Two identical cross frames stand inside a foam drone fuselage, 151 mm apart, and tie together the plates that carry the wing tubes. Design the frame. Heights are in mm from the belly, widths from the centre line.

- The foam walls allow a half width of 50 at height 9, 78 from height 38 to 128, and 62 at height 148.
- Two side plates, 3 thick, have their outer faces at 78. Each passes a tab through the frame between heights 96 and 120. A 4 g pull-up puts 90 N on a tab.
- A camera tray rests on the frame at height 24 with a tenon 76 wide. In a hard landing it presses down with 110 N.
- Leads must pass through the middle, so leave it as open as the loads allow.
- 4,000 a year; mass matters.

A flat ring does this job, and laser-cut plywood needs no tool, glues well to foam and is light. The sheet is 3 mm.

The outside fills the room that the foam gives, so the frame beds in its groove along the bottom and both sides; the top edge stands free between the walls. The opening is 140 mm wide and 112 mm high. It leaves a 15 mm lower bar, a 12 mm upper bar and 8 mm sides.

The lower bar is the deepest because the tray lands on it. Taken as a plain beam over 140 mm, with 110 N spread over the tenon, it sees about 2,800 N mm / 112 mm³ = 25 MPa, which plywood carries. Corners of radius 30 stiffen the ring and still leave 80 mm of flat for the 76 mm tenon.

Each side has a notch 3.1 mm deep and 24.2 mm high for the plate's tab. Its end bears 90 N on 9 mm², or 10 MPa, and 4.9 mm of wood remains beside it.

The model, in CadQuery:

```python
"""Spar frame. Drawn flat: x across the fuselage, y up."""

import cadquery as cq

PLY = 3
FLOOR_Z = 24
CEILING_Z = 148
FRAME_HALF = 78
BAY_HALF = 70
FRAME = [(50, 9), (FRAME_HALF, 38), (FRAME_HALF, 128), (62, CEILING_Z)]
TAB_Z = (96, 120)

opening = (
    cq.Workplane("XY", origin=(0, (FLOOR_Z + CEILING_Z - 12) / 2, 0))
    .rect(2 * BAY_HALF, CEILING_Z - 12 - FLOOR_Z)
    .extrude(PLY)
    .edges("|Z")
    .fillet(30)
)

tab_slots = (
    cq.Workplane("XY")
    .pushPoints([(side * FRAME_HALF, sum(TAB_Z) / 2) for side in (1, -1)])
    .rect(2 * PLY + 0.2, TAB_Z[1] - TAB_Z[0] + 0.2)
    .extrude(PLY)
)

frame = (
    cq.Workplane("XY")
    .polyline([*FRAME, *((-y, z) for y, z in reversed(FRAME))])
    .close()
    .extrude(PLY)
    .cut(opening)
    .cut(tab_slots)
)

result = frame
```
